Joiners tighten a door jig with this part, by hand and often with dusty fingers, so it must pass 4 N m to a steel screw with a 12 mm shank and a hexagon head 18 mm across flats and 7.5 mm high. As it turns, it presses with 600 N on the end of an aluminium boss, 18.5 mm across with a 12.1 mm hole, which stands 9 mm off the jaw's back. We need 10,000 a year, and the part must never come loose from its screw.

I mould it in glass-filled nylon straight over the screw's head. The hexagon carries the torque, and the plastic closed round the head means nothing can work loose.

The grip is an oval 69 mm long and 27.5 mm wide. At 4 N m the fingers push with 58 N at each end. A 15 mm hub holds the grip off the boss, so there are 24 mm for fingers between grip and jaw.

The hub also takes the thrust. The screw's head pulls on 16.5 mm of solid nylon, which bears on about 155 mm² of the boss, so 600 N gives 4 MPa.

Solid wings would sink as they cool. They are cored from behind to 2.6 mm walls, with 1 degree of draft, and the metal head fills the thick middle. A shallow dimple marks the front.

The model, in FreeCAD:

```python
"""Knob."""

import FreeCAD as App
import Part
from FreeCAD import Vector
from math import cos, radians, sin, sqrt, tan

SCREW_D = 12
SCREW_L = 165
HEX_AF, HEX_H, HEX_Z = 18, 7.5, 16.5  # screw head in the knob
KNOB_L, KNOB_W, KNOB_T, KNOB_TIP, KNOB_WALL = 69, 27.5, 13.5, 7.5, 2.6
HUB_D, HUB_H, DIMPLE_D, DIMPLE = 21, 15, 22, 2


def make_clamp_screw():
    r = HEX_AF / 2 / cos(radians(30))
    angles = [radians(30 + 60 * i) for i in range(7)]
    hexagon = Part.makePolygon([Vector(r * cos(t), r * sin(t), 0) for t in angles[:6]]
                               + [Vector(r * cos(angles[0]), r * sin(angles[0]), 0)])
    head = Part.Face(hexagon).extrude(Vector(0, 0, HEX_H))
    shank = Part.makeCylinder(SCREW_D / 2, SCREW_L, Vector(0, 0, -SCREW_L))
    screw = shank.fuse(head).removeSplitter()
    circles = [e for e in screw.Edges if isinstance(e.Curve, Part.Circle)]
    neck = max(circles, key=lambda e: e.Curve.Center.z)
    return screw.makeFillet(0.6, [neck])


def arc(centre, p, q):
    """Edge from p to q, the short way around centre."""
    middle = (p + q) * 0.5 - centre
    middle.normalize()
    return Part.Arc(p, centre + middle * (p - centre).Length, q).toShape()


def tapered(outline, height, radius):
    """Solid on top of the hub, narrowing by 1 degree, with its top edges rounded."""
    bottom = outline(0, HUB_H)
    top = outline(height * tan(radians(1)), HUB_H + height)
    solid = Part.makeLoft([bottom, top], True, True)
    top_face = max(solid.Faces, key=lambda f: f.CenterOfMass.z)
    return solid.makeFillet(radius, top_face.Edges)


a, b = KNOB_L / 2 - KNOB_TIP, KNOB_W / 2 - KNOB_TIP
reach = (a * a + b * b) / (2 * b)
drop = reach - b  # the long arcs' centres lie this far across the middle
ball = (DIMPLE_D ** 2 / 4 + DIMPLE ** 2) / (2 * DIMPLE)


def knob_outline(inset, z):
    r = KNOB_TIP - inset
    x, y = a + r * a / reach, r * drop / reach  # where the oval's four arcs meet
    p1, p2 = Vector(x, -y, z), Vector(x, y, z)
    p3, p4 = Vector(-x, y, z), Vector(-x, -y, z)
    return Part.Wire([
        arc(Vector(a, 0, z), p1, p2),
        arc(Vector(0, -drop, z), p2, p3),
        arc(Vector(-a, 0, z), p3, p4),
        arc(Vector(0, drop, z), p4, p1),
    ])


knob = tapered(knob_outline, KNOB_T, 1.5)


# the wings are cored from behind
def hollow_outline(inset, z):
    tip = KNOB_TIP - KNOB_WALL - inset
    side = reach + tip  # radius of the core's long arcs
    boss = HEX_AF / 2 + KNOB_WALL + 0.4 + inset
    corner = 1 - inset
    cy = ((side - corner) ** 2 - (boss + corner) ** 2 - drop ** 2) / (2 * drop)
    cx = sqrt((boss + corner) ** 2 - cy ** 2)  # centre of the corner rounding
    tip_x, tip_y = a + tip * a / reach, tip * drop / reach
    side_x, side_y = cx * side / (side - corner), (cy + drop) * side / (side - corner) - drop
    boss_x, boss_y = cx * boss / (boss + corner), cy * boss / (boss + corner)
    p1, p2 = Vector(tip_x, -tip_y, z), Vector(tip_x, tip_y, z)
    p3, p4 = Vector(side_x, side_y, z), Vector(boss_x, boss_y, z)
    p5, p6 = Vector(boss_x, -boss_y, z), Vector(side_x, -side_y, z)
    return Part.Wire([
        arc(Vector(a, 0, z), p1, p2),
        arc(Vector(0, -drop, z), p2, p3),
        arc(Vector(cx, cy, z), p3, p4),
        arc(Vector(0, 0, z), p4, p5),
        arc(Vector(cx, -cy, z), p5, p6),
        arc(Vector(0, drop, z), p6, p1),
    ])


hollow = tapered(hollow_outline, KNOB_T - KNOB_WALL, 0.7)
knob = knob.cut(hollow).cut(hollow.mirror(Vector(0, 0, 0), Vector(1, 0, 0)))

hub = Part.makeCone(HUB_D / 2 - HUB_H * tan(radians(1)), HUB_D / 2, HUB_H)
dimple = Part.makeSphere(ball, Vector(0, 0, HUB_H + KNOB_T - DIMPLE + ball))
screw = make_clamp_screw().translated(Vector(0, 0, HEX_Z))

result = knob.fuse(hub).cut(dimple).cut(screw).removeSplitter()
Part.show(result)
```
